Each of 200 vehicles a year gets a small blue marker on its left side that shows from the kerb which fleet it belongs to. It sits on a flat, painted steel skirt, centred 892 mm behind the front axle and 632 mm above the road. A hatch opening ends 35 mm below that centre, and the skirt's top bend begins about 36 mm above it. Sun, rain and washing brushes reach it, and the skirt must not be drilled.

With no holes allowed, the marker is glued on, so it needs a flat back and little weight. A plate of 98 x 30 mm gives the glue about 29 cm² and weighs 5 g at 1.5 mm thick.

Acrylic coloured right through stays blue when a brush scratches it, and it withstands sunlight. A painted metal plate would show its base at the first deep scratch.

The 30 mm height leaves 20 mm of plain skirt above and below. Corners of 3 mm radius give brushes less to catch and lift. The laser cuts the outline from sheet in one pass, without a tool.

The model, in FreeCAD:

```python
"""Tag. The origin is the centre of the glued back; x runs toward the vehicle's tail, y up and z out of the skirt."""

import FreeCAD as App
import Part
from FreeCAD import Vector

TAG = (98, 30, 1.5)

w, h, t = TAG
tag = Part.makeBox(w, h, t, Vector(-w / 2, -h / 2, 0))
corners = [e for e in tag.Edges if abs(e.CenterOfMass.z - t / 2) < 1e-6]
tag = tag.makeFillet(3, corners)

result = tag
Part.show(result)
```
